The lower arm of a floor-mounted industrial robot joins the shoulder reducer to the elbow reducer, 1,150 mm above it. Datum: the shoulder axis, x. The part lies on the −x side; y points rearward, z up.

- Shoulder output: face at x = −165, 270 mm across, 18 M16 threads on a 204 mm circle. A fixed 392 mm flange reaches x = −75, its screw heads −87, its 330 mm case −155.
- Elbow output: face at x = −243, 228 mm across, 18 M12 threads on 176 mm. The forearm's 325 mm flange reaches −178 with its screws, its 280 mm case −235.
- Balancer pin: 45 mm, along x, 245 mm behind the shoulder and 4° down; collar at x = −197. It is pulled with 43 kN at x = −235.
- Shoulder stop faces: radius 253, x −108 to −47, at 0° and 200° from +y toward +z.
- Elbow: carries two 20 mm buffers at radius 195, x = −174, faces at −57.5° and 237.5°, each on two M5 screws 24 mm apart.
- Hose clamps: M8 at x = −409, z = 400 and 650.
- Covers on the outer side: 296 mm across at the shoulder, x = −372, and 244 mm at the elbow, x = −328; six M6 screws each, on 276 and 224 mm circles.
- Mastering gauge: a radial 5 mm hole in each hub, at x = −57 and 36° for the shoulder, x = −196 and 216° for the elbow.
- Peak torque: 17,000 N m at the shoulder, 12,000 at the elbow, and 12,000 at the robot's vertical base axis, which twists the link when it stands upright and bends it sideways when it lies forward.
- 40 a year, indoors.

Both reducers turn about parallel axes, so they bend the link in one plane. The base axis twists it when it stands upright, and bends it sideways when it lies forward. A closed box suits all of these, and it has to carry hubs, stop dogs, buffer lugs and a pin boss as well. Sand casting in ductile iron makes all of these in one piece. A pattern and core box pay at 40 a year; a die would not.

The shank has 13 mm walls and is 214 mm deep at its slimmest. As a plain box of 188 x 214 mm it has a section modulus of about 597,000 mm³. The balancer's 43 kN, at up to 245 mm from the axis, adds 10,500 N m to the reducer's 17,000, and 27,500 N m gives about 46 MPa. With the link laid forward, the base axis's 12,000 N m also bends it sideways, where the section modulus is about 552,000 mm³. That adds about 22 MPa, so the corners see about 68 MPa. With the link upright the balancer has no lever, and the twist of 12,000 N m puts about 13 MPa of shear in the walls. That leaves the section stiff rather than merely strong.

Each reducer meets a 30 mm web with a 4 mm deep pilot. Its screws go in from the far side, through openings of 256 and 206 mm, and these also let the core out. The lower hub is cast open to 404 mm, so it passes the fixed flange with 6 mm all round. The pin has a bore 72 mm deep, because its load hangs 38 mm outside the face. The faces and bores are machined from two sides.

The model, in build123d:

```python
"""Link arm."""

import math
from functools import cache
from typing import NamedTuple
from build123d import *

X, Y, Z = Vector(1, 0, 0), Vector(0, 1, 0), Vector(0, 0, 1)
ORIGIN, CUT = Vector(0, 0, 0), Mode.SUBTRACT


def polar(radius, degrees):
    return radius * math.cos(math.radians(degrees)), radius * math.sin(math.radians(degrees))


def spaced(count, start=None):
    """Angles evenly round a circle; they straddle the first axis unless a start is given."""
    return tuple((180 / count if start is None else start) + 360 / count * k for k in range(count))


class EndStop(NamedTuple):
    """Dogs that swing about x, and meet buffers at both ends. Angles count from y toward z."""
    axis: str
    radius: float  # of the buffers' middle
    dogs: tuple  # each from and to, as drawn
    pads: tuple  # x of the buffers' middles


PITCH = {3: 0.5, 4: 0.7, 5: 0.8, 6: 1, 8: 1.25, 10: 1.5, 12: 1.75, 16: 2, 20: 2.5, 24: 3}
CLEAR = {3: 3.4, 4: 4.5, 5: 5.5, 6: 6.6, 8: 9, 10: 11, 12: 13.5, 16: 17.5, 20: 22, 24: 25}
SINK = {3: 6.5, 4: 8, 5: 10, 6: 11, 8: 15, 10: 18, 12: 20, 16: 26, 20: 40, 24: 48}
RIVET_NUT = {4: (6, 10), 5: (7, 12), 6: (9, 14)}  # shank and hole, length
LINK = 1150
RANGE = {"A1": [-185, 185], "A2": [-50, 85], "A3": [-210, 65], "A4": [-350, 350], "A5": [-125, 125], "A6": [-350, 350]}


class Reducer(NamedTuple):
    """A two-stage cycloidal reducer along z: spur stage at 0, the carrier's face at "height"."""
    pilot: float
    flange: float
    flange_z: tuple
    height: float
    bore: float
    carrier: float
    hole: float
    sun: float
    crank_pcd: float
    case_screws: tuple  # size, circle, angles
    carrier_screws: tuple
    bolted_through: bool = False


RV2 = Reducer(330, 392, (25, 70), 160, 306, 270, 56, 44, 164, (12, 364, spaced(20)), (16, 204, spaced(18)))
RV3 = Reducer(280, 325, (25, 55), 130, 260, 228, 44, 34, 136, (10, 303, spaced(20)), (12, 176, spaced(18)))
MILLED_PLAY = 0.15
PILOT_DEPTH = 4
STOCK = 4
OVERRUN = 1.5
BUFFER = (44, 30, 20)
BUFFER_SCREWS = 24
A2_STOP, A3_STOP = EndStop("A2", 253, ((0, 15), (185, 200)), (-93, -62)), EndStop("A3", 195, ((154, 171),), (-174,))
A2_CASE_X = -30
BALANCE_TILT = 4
BALANCE_CRANK = 245
PIN_FACE_X = -197
BALANCE_LINE = Vector(0, *polar(1, -BALANCE_TILT))
PIN_SEAT = (45, 70)
PIN_COLLAR = (58, 20)
PIN_FILLET = 2
LINK_ROWS = [(0, 168, -146, -300, -348), (150, 150, -166, -312, -374), (300, 131, -184, -318, -386), (500, 115, -196, -322, -391), (700, 107, -200, -322, -388),
             (930, 109, -200, -304, -360), (LINK, 120, -200, -272, -306)]  # z, half depth, x of the inner edge, the crease and the outer edge
LINK_CROWN, LINK_FACET, LINK_WALL = 16, 14, 13
LOWER_HUB, UPPER_HUB = (-45, -372), (-184, -328)  # x of the inner and the outer face
A2_CARRIER_X = A2_CASE_X + RV2.flange_z[0] - RV2.height
A3_CASE_X = -138
A3_CARRIER_X = A3_CASE_X + RV3.flange_z[0] - RV3.height
HUB_WEB = 30
LOWER_COVER, UPPER_COVER = (296, 276, 256), (244, 224, 206)  # outside, screw circle, opening
LINK_CLAMPS = [Vector(-409, 0, 400), Vector(-409, 0, 650)]


class Holes(NamedTuple):
    """A pattern of like holes. They start at the points and run against "out"; kind: tap, screw (clearance), nut (for a rivet nut), drill or ream."""
    out: Vector
    points: list
    size: float
    depth: float
    kind: str = "tap"
    sink: float = 0  # depth of the counterbore
    through: bool = False
    pitch: float = 0  # if not coarse
    pointed: bool = False  # it ends in the drill's cone

    @property
    def d(self):
        return CLEAR[self.size] if self.kind == "screw" else RIVET_NUT[self.size][0] if self.kind == "nut" else self.size

    @property
    def lead(self):
        return self.pitch or PITCH[self.size]


class Seat(NamedTuple):
    """A round machined face or bore. "at" is the middle of its floor; "stock" is what the cutter takes above it; "cored" is the opening that it starts from."""
    out: Vector
    at: Vector
    d: float
    stock: float
    cored: float = 0
    lead: float = 0  # chamfer at the mouth


def across(way):
    """The two axes that a sketch square to this way is drawn in."""
    return (Y, Z) if abs(way.X) > 0.99 else (X, Z) if abs(way.Y) > 0.99 else (X, Y)


def spots(way, centre, pairs):
    u, v = across(way)
    return [Vector(centre) + u * a + v * b for a, b in pairs]


def circle(way, centre, pcd, angles):
    return spots(way, centre, [polar(pcd / 2, a) for a in angles])


def radial(way, degrees):
    return circle(way, ORIGIN, 2, [degrees])[0]


def zero_mark(way, centre, radius, degrees):
    """One of the two gauge holes that lie side by side across a joint when it stands at its mastering angle, as drawn"""
    return Holes(radial(way, degrees), circle(way, centre, 2 * radius, [degrees]), 5, 6, "ream", pointed=True)


def corners(width, height):
    return [(a * width / 2, b * height / 2) for a, b in ((1, 1), (-1, 1), (-1, -1), (1, -1))]


def facing(way, at=ORIGIN, x_dir=None):
    return Plane(origin=at, x_dir=x_dir or (across(way)[0] if max(map(abs, way)) > 0.9999 else None), z_dir=way)


def outline(plane, points):
    """A sketch through points (u, v) or (u, v, corner radius)."""
    points = [p for p, q in zip(points, [*points[1:], points[0]]) if math.dist(p[:2], q[:2]) > 1e-9]
    with BuildSketch(plane) as sketch:
        Polygon(*[p[:2] for p in points], align=None)
        for u, v, radius in (p for p in points if len(p) > 2 and p[2]):
            fillet(sketch.vertices().sort_by_distance((u, v, 0))[0], radius)
    return sketch.sketch


def slab(way, start, end, points, mode=Mode.ADD):
    """An outline extruded along X, Y or Z from start to end."""
    u, v = across(way)
    return extrude(outline(Plane(origin=way * start, x_dir=u, z_dir=u.cross(v)), points), end - start, dir=way, mode=mode)


def block(x0, x1, y0, y1, z0, z1, radius=0, way=Z, mode=Mode.ADD):
    """A box; its edges along "way" are rounded."""
    spans = [(x0, x1), (y0, y1), (z0, z1)]
    start, end = spans.pop([X, Y, Z].index(way))
    (u0, u1), (v0, v1) = spans
    return slab(way, start, end, [(u0, v0, radius), (u1, v0, radius), (u1, v1, radius), (u0, v1, radius)], mode)


def turned(profile, way=Z, at=ORIGIN, mode=Mode.ADD):
    """A profile of (radius, height) revolved about the line through "at" along "way"."""
    u = facing(way).x_dir
    return revolve(outline(Plane(origin=at, x_dir=u, z_dir=u.cross(way)), profile), Axis(at, way), mode=mode)


def rods(way, points, d, length, mode=Mode.ADD):
    """Cylinders from the points along "way"."""
    with Locations(*[facing(way, p) for p in points]):
        Cylinder(d / 2, length, align=(Align.CENTER, Align.CENTER, Align.MIN), mode=mode)


def sleeve(bore, d, z0, z1, edge=0):
    """The profile of a ring with chamfered outer edges."""
    return [(bore / 2, z0), (d / 2 - edge, z0), (d / 2, z0 + edge), (d / 2, z1 - edge), (d / 2 - edge, z1), (bore / 2, z1)]


def drill(*patterns, mode=CUT):
    for h in patterns:
        rods(-h.out, h.points, h.d, h.depth, mode)
        if h.kind == "tap" and not h.through:
            rods(-h.out, h.points, h.size - h.lead, h.depth + 2 * h.lead, mode)
        for p in h.points * h.pointed:
            turned([(0, h.depth), (h.d / 2, h.depth), (0, h.depth + 0.29 * h.d)], -h.out, p, mode)
        if h.sink:
            rods(-h.out, h.points, SINK[h.size], h.sink, mode)


def machine(*features, mode=CUT):
    for f in features:
        if isinstance(f, Holes):
            drill(f, mode=mode)
        else:
            turned([(0, 0), (f.d / 2, 0), (f.d / 2, f.stock - f.lead), (f.d / 2 + f.lead, f.stock), (0, f.stock)], f.out, f.at, mode)


class Flat(NamedTuple):
    """A rectangular machined face about "at"."""
    out: Vector
    at: Vector
    size: tuple
    stock: float


class Spigot(NamedTuple):
    """A machined outside diameter; "at" is the middle of its root."""
    out: Vector
    at: Vector
    d: float
    stock: float


def machining_stock(f):
    """What one machined face or set of holes takes off a casting."""
    with BuildPart(mode=Mode.PRIVATE) as stock:
        if isinstance(f, Flat):
            extrude(outline(facing(f.out, f.at), corners(*f.size)), f.stock, dir=f.out)
        elif isinstance(f, Spigot):
            turned(sleeve(f.d, f.d + 30, 0, f.stock), f.out, f.at)
        else:
            machine(f, mode=Mode.ADD)
    return stock.part


def finish(*features):
    """Takes the machining stock off a casting, and drills it."""
    add([machining_stock(f) for f in features], mode=CUT)


def named(prefix, features):
    return {f"{prefix} {name}": f for name, f in features.items()}


def pin_seat(point):
    return {"pin face": Seat(-X, point + X * PIN_FACE_X, PIN_COLLAR[0] + 4, STOCK + 2),
            "pin bore": Seat(-X, point + X * (PIN_FACE_X + PIN_SEAT[1] + 2), PIN_SEAT[0], PIN_SEAT[1] + 2, 0, PIN_FILLET)}


def stop_ends(stop):
    """The angle at which each buffer's face stands, and the side that its lug is on."""
    return [(edge + end + side * OVERRUN, side) for edge, end, side in zip((stop.dogs[0][0], stop.dogs[-1][1]), RANGE[stop.axis], (-1, 1))]


def buffer_seats(stop, centre):
    """Middle, normal and long side of each buffer's sole."""
    return [(centre + X * x + radial(X, a) * stop.radius + radial(X, a + 90 * side) * BUFFER[2], radial(X, a - 90 * side), radial(X, a)) for a, side in stop_ends(stop) for x in stop.pads]


def buffer_holes(stop, centre):
    return {f"buffer {k + 1}": Holes(out, [p + along * (s * BUFFER_SCREWS / 2) for s in (-1, 1)], 5, 10) for k, (p, out, along) in enumerate(buffer_seats(stop, centre))}


def hub_features(rv, centre, carrier_x, hub, cover, rim):
    """One end of the link arm: the seat on the reducer's carrier, and the opening through which it is bolted."""
    size, pcd, angles = rv.carrier_screws
    return {"rim": Seat(X, centre + X * hub[0], rim, STOCK + 2, rv.pilot),
            "pilot": Seat(X, centre + X * carrier_x, rv.carrier + MILLED_PLAY, PILOT_DEPTH, pcd - 56, 0.8),
            "tooling": Holes(X, circle(X, centre + X * carrier_x, pcd - 90, spaced(4)), 9, HUB_WEB, "drill", through=True),
            "web": Seat(-X, centre + X * (carrier_x - HUB_WEB), pcd + SINK[size] + 4, STOCK + 2, pcd - SINK[size] - 18),
            "screws": Holes(-X, circle(X, centre + X * (carrier_x - HUB_WEB), pcd, angles), size, HUB_WEB, "screw", through=True),
            "cover face": Seat(-X, centre + X * hub[1], cover[0] + 4, 26, cover[2] - 10),
            "cover screws": Holes(-X, circle(X, centre + X * hub[1], cover[1], spaced(6)), 6, 13)}


CRANK = BALANCE_LINE * BALANCE_CRANK
LINK_ARM = {
    **named("A2", hub_features(RV2, ORIGIN, A2_CARRIER_X, LOWER_HUB, LOWER_COVER, 460)),
    **named("A3", hub_features(RV3, Z * LINK, A3_CARRIER_X, UPPER_HUB, UPPER_COVER, 340)),
    **pin_seat(CRANK),
    **{f"clamp face {k + 1}": Seat(-X, p, 50, STOCK + 2) for k, p in enumerate(LINK_CLAMPS)},
    "clamps": Holes(-X, LINK_CLAMPS, 8, 12),
    **buffer_holes(A3_STOP, Z * LINK),
    "A2 zero": zero_mark(X, X * (LOWER_HUB[0] - 12), 224, 36),
    "A3 zero": zero_mark(X, Vector(UPPER_HUB[0] - 12, 0, LINK), 166, 216),
}


def poured(skin, room, features):
    add(skin)
    add(room, mode=CUT)
    finish(*features.values())


def rotated(points, degrees):
    return [(*tuple(Vector(p[:2]).rotate(Axis.Z, degrees))[:2], *p[2:]) for p in points]


def stop_span(stop):
    """Inner and outer radius, and the x from and to which the buffers reach."""
    return stop.radius - BUFFER[0] / 2, stop.radius + BUFFER[0] / 2, min(stop.pads) - BUFFER[1] / 2, max(stop.pads) + BUFFER[1] / 2


def dog_outline(stop, dog, inner):
    outer = stop_span(stop)[1]
    return [polar(inner, dog[0]), (*polar(outer, dog[0]), 4), (*polar(outer, dog[1]), 4), polar(inner, dog[1])]


def lug_outlines(stop, centre, inner, thick):
    outer, face = stop_span(stop)[1], BUFFER[2]
    lugs = [rotated([(inner, side * face), (outer, side * face), (outer - 10, side * (face + thick), 10), (inner, side * (face + thick))], a) for a, side in stop_ends(stop)]
    return [[(centre.Y + y, centre.Z + z, *radius) for y, z, *radius in lug] for lug in lugs]


def link_shank(wall=0):
    """Flat front and back, each with a facet, between two crowned flanks."""
    sections = []
    for z, half, inner, crease, outer in LINK_ROWS:
        half, inner, outer = half - wall, inner - wall, outer + wall
        with BuildSketch(Plane.XY.offset(z)) as cut:
            with BuildLine():
                ThreePointArc((inner, -half), (inner + LINK_CROWN, 0), (inner, half))
                Polyline((inner, half), (crease, half), (outer, half - LINK_FACET))
                ThreePointArc((outer, half - LINK_FACET), (outer - LINK_CROWN, 0), (outer, LINK_FACET - half))
                Polyline((outer, LINK_FACET - half), (crease, -half), (inner, -half))
            make_face()
        sections.append(cut.sketch.face())
    loft(sections)


@cache
def link_skin():
    with BuildPart() as skin:
        link_shank()
        inner, outer = LOWER_HUB[0] + STOCK, LOWER_HUB[1] - STOCK
        turned([(0, inner), (224, inner), (224, -108, 8), (198, -128, 15), (176, -345, 30), (152, outer), (0, outer)], X)
        inner, outer = UPPER_HUB[0] + STOCK, UPPER_HUB[1] - STOCK
        turned([(0, inner), (166, inner), (163, -250, 40), (143, -312, 25), (127, outer), (0, outer)], X, Z * LINK)
        slab(X, -185, -143, rotated([(150, -66), (BALANCE_CRANK, -36), (BALANCE_CRANK, 36), (150, 66)], -BALANCE_TILT))
        turned(sleeve(0, 80, PIN_FACE_X - STOCK, PIN_FACE_X + PIN_SEAT[1] + 6, 3), X, CRANK)
        for dog in A2_STOP.dogs:
            slab(X, *stop_span(A2_STOP)[2:], dog_outline(A2_STOP, dog, 210))
        inner, _, _, tip = stop_span(A3_STOP)
        for lug in lug_outlines(A3_STOP, Z * LINK, inner, 40):
            slab(X, -205, tip, lug)
        rods(X, [p - X * STOCK for p in LINK_CLAMPS], 44, 20)
    return skin.part


@cache
def link_room():
    with BuildPart() as room:
        link_shank(LINK_WALL)
        for rv, centre, carrier, hub, cover, wide in ((RV2, ORIGIN, A2_CARRIER_X, LOWER_HUB, LOWER_COVER, 176), (RV3, Z * LINK, A3_CARRIER_X, UPPER_HUB, UPPER_COVER, 141)):
            web, lip = carrier - HUB_WEB, hub[1] + 22
            turned([(0, web + 6), (wide, web + 6, 10), (wide - 12, lip + 8, 10), (cover[2] / 2, lip), (0, lip)], X, centre)
            rods(X, [centre + X * (carrier - 14)], rv.pilot + 34, 120, CUT)
            rods(X, [centre + X * (web + 6)], rv.carrier, 60, CUT)
            turned(sleeve(rv.carrier_screws[1] - 34, rv.carrier_screws[1] + 34, web - STOCK, carrier), X, centre, CUT)
            rods(-X, [centre + X * lip], cover[0] + 24, 70, CUT)
            rods(-X, [centre + X * (lip + 5)], cover[2], 80)
            turned(sleeve(0, rv.carrier_screws[1] - 50, carrier - 6, carrier + 12, 3), X, centre)
        block(-310, -170, 122, 200, -40, 40, 12, X, CUT)  # the rib through which the riser feeds the web
        turned([(0, 0), (202, 0), (202, -96, 4), (170, -96, 4), (170, A2_CARRIER_X + PILOT_DEPTH, 3), (0, A2_CARRIER_X + PILOT_DEPTH)], X)
        rods(X, [CRANK + X * (PIN_FACE_X - 20)], PIN_SEAT[0] - 2 * STOCK, PIN_SEAT[1] + 30)
        turned([(0, -130), (144, -130), (144, A3_CARRIER_X + PILOT_DEPTH, 3), (0, A3_CARRIER_X + PILOT_DEPTH)], X, Z * LINK)
    return room.part


with BuildPart() as link:
    poured(link_skin(), link_room(), LINK_ARM)

result = link.part
```
